- Houses a leaf shutter and iris on a camera's lens board.
- Datum: board's front face on the lens axis, forward positive.
- Board: 1 mm thick, 25.1 mm hole, with a 2.4 mm wide tongue reaching in to 11.7 radius. A ring with M25 × 0.5 thread clamps from behind.
- Rear lens cell: M20 × 0.5, from behind. Light path 12 mm.
- Aperture ring: 27.15 bore, from 1.2 to 2.0. Six 1 mm pins at 15.2 radius turn 26°.
- Six iris leaves with 1.3 mm pivot holes, at 16.2 radius, need 0.5 depth.
- Inside: discs 42.4 mm across from 3.5 forward, held by three M1.6 countersunk screws at 19.5 radius.
- Levers 2.4 wide, from 7.15 to 8.85, come out sideways and need end stops: cocking 18° (10 N), release 12° (5 N). The cocking lever turns about the lens axis, from 50° when cocked to 68° when run down; the release lever turns about a pivot at 18.5 radius and 120°, points straight out at rest and is pressed anticlockwise. Angles run anticlockwise seen from the front, with the tongue at 180°.
- A speed ring covers the front at 10.
- 20,000 a year.

So many posts, slots and steps in a thin cup favour casting. The case is die-cast zinc; its neck is then faced, turned and threaded, and it is painted black.

The cup is 45 mm across and 8 mm deep. Its bore widens from 42.6 to 43.0 mm as draft, leaving walls of 1.2 to 1.0 mm before the shallow wave pattern outside. A 27 mm collar, 2 mm high, carries the aperture ring clear of the board. The neck has the M25 thread outside, M20 inside and a 2.5 mm keyway for the tongue.

The floor is 1 mm thick. Six curved slots let the iris pins through, and their ends limit the 26° turn. Six 1.2 mm posts carry the leaves, in 0.5 mm of depth below the first disc. Three 3.4 mm pads support that disc round the countersunk screw holes.

Two notches in the wall let the levers out, and their sides are the end stops. They let the cocking lever go 1° past its cocked place, so that the release lever can catch it, and stop it after its 18° run. The release lever is stopped at the end of its 12°; at rest it leans on the cocking lever's ring, 2° short of the notch's other side.

CAD program (CadQuery, mm):

```python
"""Shutter case."""

from math import cos, radians, sin, tan
import cadquery as cq


def polar(radius, angle, centre=(0, 0)):
    return centre[0] + radius * cos(radians(angle)), centre[1] + radius * sin(radians(angle))


PLAY = 0.1
SCREW_HOLE = 1.8
CASE_D, CASE_BORE, LEDGE_D, CASE_BACK, CASE_FRONT, WAVES, WAVE_PITCH = 45, 42.6, 41, 2, 10, 30, 1.3
MOUNT_D = 25
NECK = 4.5
FINE = 0.5
COLLAR_D = 27
APERTURE = 12
REAR_CELL_D = 20
FLOOR_Z = 3
SEPARATOR_Z = 3.5
OPENER_Z = 7.15
KEYWAY_W = 2.5
MOUNT_KEYWAY = (11.5, 0, -NECK)
PILLAR_D = 3.4
PILLARS = [polar(19.5, a) for a in (40, 160, 280)]
LEAF_ANGLES = range(40, 400, 60)
LEAF_R = 16.2
IRIS_PIN_R = 15.2
IRIS_LEAD = 16
IRIS_TURN = 26
LEAF_POSTS = [polar(LEAF_R, a) for a in LEAF_ANGLES]
STROKE = 18
COCK_ANGLE = 50
RELEASE_ANGLE = 120
RELEASE_TURN = 12
FINGER_W = 2.4
RELEASE = polar(18.5, RELEASE_ANGLE)
DOWEL_D = 1


def pad(diameter, start, end, *centres):
    """Round bosses between two heights."""
    return cq.Workplane("XY", origin=(0, 0, start)).pushPoints(centres).circle(diameter / 2).extrude(end - start)


def turned(*profile):
    """A round piece from its half section (diameter, z)."""
    return cq.Workplane("XZ").polyline([(d / 2, z) for d, z in profile]).close().revolve(360, (0, 0), (0, 1))


def keyway(radius, start, end):
    flare = 2 * abs(end - start) * tan(radians(0.6))
    return (
        cq.Workplane("XY", origin=(-radius - 1.5, 0, start))
        .rect(3, KEYWAY_W)
        .workplane(offset=end - start)
        .rect(3 + flare, KEYWAY_W + flare)
        .loft(ruled=True)
    )


def wave_groove():  # one wave of the grip round the case; its crests are sharp
    r = CASE_D / 2
    sections = []
    for n in range(3):
        corners = [(r - 0.22, 0), (r + 0.1, -0.5), (r + 0.1, 0.5)]
        points = [cq.Vector(*polar(x, n * 180 / WAVES), z + n % 2 * 1.5) for x, z in corners]
        sections.append(cq.Wire.makePolygon(points, close=True))
    return cq.Solid.makeLoft(sections, True)


def wave_grip():
    groove = wave_groove()
    return cq.Workplane("XY").newObject([
        groove.moved(cq.Location((0, 0, CASE_BACK + 0.65 + n * WAVE_PITCH), (0, 0, 1), k * 360 / WAVES))
        for n in range(5)
        for k in range(WAVES)
    ])


def case_body():
    return turned((REAR_CELL_D, -NECK), (MOUNT_D - 0.6, -NECK), (MOUNT_D, 0.3 - NECK), (MOUNT_D, 0), (COLLAR_D, 0), (COLLAR_D, CASE_BACK), (CASE_D, CASE_BACK), (CASE_D, CASE_FRONT),
                  (CASE_BORE + 0.4, CASE_FRONT), (CASE_BORE, SEPARATOR_Z), (LEDGE_D, SEPARATOR_Z), (LEDGE_D, FLOOR_Z), (APERTURE, FLOOR_Z), (APERTURE, CASE_BACK),
                  (REAR_CELL_D - FINE, CASE_BACK), (REAR_CELL_D - FINE, 0.5), (REAR_CELL_D, 0.5))


def iris_slots():
    half = (DOWEL_D + 0.3) / 2
    inner, outer = IRIS_PIN_R - half, IRIS_PIN_R + half
    slots = cq.Workplane("XY", origin=(0, 0, CASE_BACK))
    for a in LEAF_ANGLES:
        first, last = a + IRIS_LEAD + 0.5, a + IRIS_LEAD + IRIS_TURN - 0.5
        middle = (first + last) / 2
        slots = (
            slots.moveTo(*polar(outer, first))
            .threePointArc(polar(outer, middle), polar(outer, last))
            .threePointArc(polar(half, last + 90, polar(IRIS_PIN_R, last)), polar(inner, last))
            .threePointArc(polar(inner, middle), polar(inner, first))
            .threePointArc(polar(half, first - 90, polar(IRIS_PIN_R, first)), polar(outer, first))
            .close()
        )
    return slots.extrude(FLOOR_Z - CASE_BACK)


def lever_notches():  # their sides stop the two levers
    notches = cq.Workplane("XY", origin=(0, 0, OPENER_Z - PLAY))
    for pivot, start, turn in (((0, 0), COCK_ANGLE - 1, STROKE + 1), (RELEASE, RELEASE_ANGLE - 2, RELEASE_TURN + 2)):
        first, last = polar(FINGER_W / 2, start - 90, pivot), polar(FINGER_W / 2, start + turn + 90, pivot)
        notches = notches.polyline([first, polar(30, start, first), polar(30, start + turn, last), last]).close()
    return notches.extrude(5)


case = (
    case_body()
    .cut(wave_grip())
    .union(pad(PILLAR_D, FLOOR_Z, SEPARATOR_Z, *PILLARS))
    .union(pad(1.2, FLOOR_Z, SEPARATOR_Z, *LEAF_POSTS))
    .cut(iris_slots())
    .cut(lever_notches())
    .cut(keyway(*MOUNT_KEYWAY))
)

# the screws enter from the back, where the workplane's y runs the other way
back = cq.Workplane(cq.Plane(origin=(0, 0, CASE_BACK), xDir=(1, 0, 0), normal=(0, 0, -1)))
case = case.copyWorkplane(back).pushPoints([(x, -y) for x, y in PILLARS]).cskHole(SCREW_HOLE, 3.5, 90, depth=2)

result = case
```
